Job: the larger gear of the last reduction in a small robot's wheel drive, 20 a year.

It runs with a brass pinion of 17 teeth, module 0.5, 20 degree pressure angle and 4.5 mm face width, its teeth cut 0.04 mm thin. The centres are 14 mm apart and may stray by 0.09 mm. The gear must fix itself on a steel shaft. The knurled seat there is 5.08 mm in diameter and 4.75 mm long, with a 5.8 mm collar at one end and a bearing at the other, which the gear must not touch. The housing gives it 11.2 mm of radius.

It transmits 0.08 N m to the wheel at 40 rpm, in both directions. The housing is closed and nobody will lubricate it.

Centres of 14 mm at module 0.5 make 56 teeth in all, so this gear has 39. Its 20.5 mm outside diameter fits the room.

Acetal runs dry against brass, which suits a drive that nobody oils. The tangential tooth force is 0.08 N m / 9.75 mm = 8.2 N. With 4 mm of face width the root stress is about 8.2 / (4 x 0.5 x 0.39) = 10.5 MPa, low for acetal. That width also leaves 0.75 mm between gear and bearing.

The blank is turned from bar and the teeth are hobbed. They are cut 0.04 mm thin. With a pinion thinned alike, the pair tolerates 0.11 mm of centre error, more than the 0.09 mm expected.

The bore is a plain 5.0 mm, chamfered at one end. Pressed over the 5.08 mm knurl it grips without key or screw.

CAD program (build123d, mm):

```python
"""Output gear."""

import math
from build123d import *

lead_in = 0.3
module = 0.5
gear_teeth = 39
backlash = 0.04
gear_t = 4
gear_bore = 5


def polar(r, angle):
    return r * math.cos(math.radians(angle)), r * math.sin(math.radians(angle))


def gear_outline(teeth):
    """Involute teeth, 20 degrees, the first on +x."""
    pitch_r = module * teeth / 2
    base_r, root_r, tip_r = pitch_r * math.cos(math.radians(20)), pitch_r - 1.25 * module, pitch_r + module

    def involute(r):
        angle = math.acos(min(base_r / r, 1))
        return math.tan(angle) - angle

    def half(r):
        return math.degrees((math.pi * module / 2 - backlash) / (2 * pitch_r) + involute(pitch_r) - involute(r))

    radii = (root_r, pitch_r, tip_r)
    with BuildSketch(mode=Mode.PRIVATE) as outline:
        with BuildLine():
            for middle in (360 * k / teeth for k in range(teeth)):
                rising = [polar(r, middle - half(r)) for r in radii]
                falling = [polar(r, middle + half(r)) for r in reversed(radii)]
                ThreePointArc(*rising)
                Line(rising[2], falling[0])
                ThreePointArc(*falling)
                Line(falling[2], polar(root_r, middle + 360 / teeth - half(root_r)))
        make_face()
    return outline.sketch


def rims(part, r, *levels):
    """The circular edges of that radius at those heights."""
    return [e for e in part.edges().filter_by(GeomType.CIRCLE) if abs(e.radius - r) < 1e-3 and any(abs(e.arc_center.Z - z) < 1e-3 for z in levels)]


with BuildPart() as gear:
    extrude(gear_outline(gear_teeth), gear_t)
    Hole(gear_bore / 2)
    chamfer(rims(gear, gear_bore / 2, 0), lead_in)

result = gear.part
```
